A cylinder is pinned in the middle of a box boom, and each side of its fork has to reach in from a side plate.
- Datum: the boom's middle plane. Side plates run from 75 to 85 mm each side.
- Cylinder eye, on the middle plane: 20 thick, 68 across. Its spherical bearing has an inner ring 22 wide with a 30 mm bore; the eye may tilt a little.
- Pin: 29.96 mm, through both sides.
- Behind the eye a cross plate, 16 mm thick, joins both sides of the fork to the side plates.
- On one outer face a flat keeper plate lies from 11 to 31 mm off the pin's axis and must sit flush.
- Load: 41 kN pushing and 31 kN pulling, shared by the two sides.
- Welded construction. 12 a year.

Each side takes 20.6 kN about 63 mm from its plate, so I make a thick tube: 52 mm outside, 30 mm bore. Even as a plain cantilever, without the cross plate's help, it sees about 107 MPa where it meets the side plate, which S355 carries. It is turned, and its inner end keeps stock until it is welded. Facing then sets the fork's gap to 23 mm, and both bores are cut in one line.

A 40 mm spigot centres it in the side plate. It is only 5 mm long in a 10 mm plate, so the outer weld lies sunk in the hole and the keeper sits flat over it.

The inner end has a 5 mm chamfer. Its face is then 42 mm across, which still covers the bearing's ring, and with the ring midway in the gap the eye can tilt 4° before it touches instead of 3.3°. Once the ring has slid its 0.5 mm to one side, 2.7° is left instead of 2.2°.

The part in build123d (millimetres):

```python
"""Ear spacer. One side of a cylinder's fork, welded into a side plate, and then faced to the fork's gap.

z = 0 is the inner face of the side plate, 75 mm from the boom's middle plane, and z points outward.
"""

from collections import namedtuple
from build123d import *

BOOM_W = 85
BOOM_SIDE = 10
BOOM_INNER = BOOM_W - BOOM_SIDE
Size = namedtuple("Size", "bore tube head circle screws screw neck flange body nose spigot oil_way piston stud nut recess cord "
                  "pin race ring inner eye eye_thick tail socket socket_length tip tip_length lock gap tie "
                  "keeper keeper_holes keeper_off groove keeper_screw")
LARGE = Size(bore=50, tube=60, head=105, circle=84, screws=6, screw=8, neck=62, flange=35, body=43, nose=42, spigot=18, oil_way=4, piston=40, stud=16, nut=19.6, recess=31, cord=3,
             pin=30, race=47, ring=18, inner=22,  # bearing GE30, ISO 12240
             eye=68, eye_thick=20, tail=56, socket=52, socket_length=44, tip=18, tip_length=27, lock=6, gap=23, tie=16,
             keeper=(66, 20, 6), keeper_holes=42, keeper_off=21, groove=22, keeper_screw=8)


def profile(*corners):
    """Half a section about Z through corners (diameter, z), or (diameter, z, chamfer)."""
    flat, points = [Vector(c[0] / 2, c[1]) for c in corners], []
    for k, corner in enumerate(corners):
        sides = (flat[k - 1], flat[(k + 1) % len(flat)])
        points += [flat[k] + (side - flat[k]).normalized() * corner[2] for side in sides] if len(corner) == 3 else [flat[k]]
    with BuildSketch(Plane.XZ) as face:
        Polygon(*[(p.X, p.Y) for p in points], align=None)
    return face.sketch


size = LARGE
inner = BOOM_INNER
spigot = 5

length = inner - size.gap / 2
with BuildPart() as spacer:
    revolve(profile((size.pin, -length), (size.pin + 22, -length, 5), (size.pin + 22, 0), (size.pin + 10, 0), (size.pin + 10, spigot, 0.5), (size.pin, spigot)), Axis.Z)

result = spacer.part
```
